- A still axle that carries the two rear idler wheels of a track unit, one on each side of the frame.
- Datum: the frame's middle plane.
- Frame: a tube of 80.0 mm bore, out to 126 mm on each side. A bolt from below locks the axle.
- On each side, outward: a shrunk-on seal sleeve from 126 to 147 mm, then two taper roller bearings of 80 mm bore with a spacer between, ending at 230 mm. The inner rings must slide on by hand.
- A plate, 100 mm across and drilled to suit the axle, clamps that stack from each end.
- Load: 110 kN on each wheel, 222 mm from the middle.
- The shop's lathe takes 400 mm of length.
- 200 a year.

At 460 mm over the bearings this can't go in the lathe, so I keep it free of anything that needs turning. There are no shoulders or grooves: the shrunk sleeves locate the bearings, and one diameter, 79.95 mm, suits tube and inner rings alike. It is sawn from bar, milled at the ends and ground.

Bending is greatest where the axle leaves the tube: 110 kN x 96 mm = 10.6 kN m, or 210 MPa. A stone can double that, so the bar is 42CrMo4, quenched and tempered, and not structural steel.

It is 458 mm long, 1 mm short at each end, so that the clamp plates press on the rings and not on the axle. Each end has three M12 threads on a 50 mm circle, 26 mm deep. Three screws also keep a plate from turning loose, which a single one in the centre would not.

The part in build123d (millimetres):

```python
"""Rear axle."""

import math
from build123d import *

PITCH = {8: 1.25, 10: 1.5, 12: 1.75, 16: 2, 20: 2.5}
SLIDING_PLAY = 0.05
BEARING_30216 = (80, 140, 28.25, 26, 22, 14.1, 21, 16)
BEARING_33216 = (80, 140, 46, 46, 35, 12.6, 23, 15.83)
IDLER_AXLE_D = BEARING_30216[0] - SLIDING_PLAY
IDLER_CUP_W = 184
IDLER_PLATE_PCD = 50
IDLER_END_THREAD = (12, 26)


def outline(corners):
    """A face through corners, each sharp, rounded or chamfered."""
    points, cuts = [Vector(*c[:2]) for c in corners], []
    for k, (corner, here) in enumerate(zip(corners, points)):
        back, on = (points[k - 1] - here).normalized(), (points[(k + 1) % len(points)] - here).normalized()
        size, half = corner[2] if len(corner) > 2 else 0, math.radians(back.get_angle(on)) / 2
        reach = size / math.tan(half) if size > 0 else -size
        crown = here + (back + on).normalized() * (size / math.sin(half) - size) if size > 0 else None
        cuts.append((here + back * reach, crown, here + on * reach))
    with BuildSketch() as sketch:
        with BuildLine():
            for (start, crown, end), following in zip(cuts, cuts[1:] + cuts[:1]):
                if crown is not None:
                    ThreePointArc(start, crown, end)
                elif start != end:
                    Line(start, end)
                if (following[0] - end).length > 1e-6:
                    Line(end, following[0])
        make_face()
    face = sketch.face()
    return face if face.normal_at().Z > 0 else -face


def section(corners):
    """The half section (radius, z) of a round piece."""
    return Plane.XZ * outline(corners)


def ring(bore, outside, z0, z1, edge=1):
    return section([(bore / 2, z0, -edge if bore else 0), (outside / 2, z0, -edge), (outside / 2, z1, -edge), (bore / 2, z1, -edge if bore else 0)])


def circle_of(count, diameter, start=90):
    """Places on a bolt circle."""
    return [(diameter / 2 * math.cos(a), diameter / 2 * math.sin(a)) for a in (math.radians(start + 360 * k / count) for k in range(count))]


def drilled(d, depth, thread=0, thread_depth=0):
    """A blind hole down from z = 0, with its drill point and its thread."""
    mouth = [(thread / 2, 0), (thread / 2, -thread_depth), (d / 2, -thread_depth)] if thread else [(d / 2, 0)]
    with BuildPart() as hole:
        revolve(section([(0, 0), *mouth, (d / 2, -depth), (0, -depth - 0.3 * d)]), Axis.Z)
    return hole.part


def tapped(d, depth):
    return drilled(round(d - PITCH[d] + 0.01, 1), depth + 3 * PITCH[d], d, depth)


IDLER_PLATE_HOLES = circle_of(3, IDLER_PLATE_PCD)
IDLER_AXLE_W = IDLER_CUP_W + BEARING_33216[2]
AXLE_SHORT = 1  # so that the end plate clamps the cones, not the axle's end


def axle(d, half, holes, bolt, depth):
    with BuildPart() as bar:
        revolve(ring(0, d, AXLE_SHORT - half, half - AXLE_SHORT), Axis.Z)
        for turn in (0, 180):
            with Locations(Rot(0, turn, 0)):
                with Locations(*[(x, y, half - AXLE_SHORT) for x, y in holes]):
                    add(tapped(bolt, depth), mode=Mode.SUBTRACT)
    return bar.part


result = axle(IDLER_AXLE_D, IDLER_AXLE_W, IDLER_PLATE_HOLES, *IDLER_END_THREAD)
```
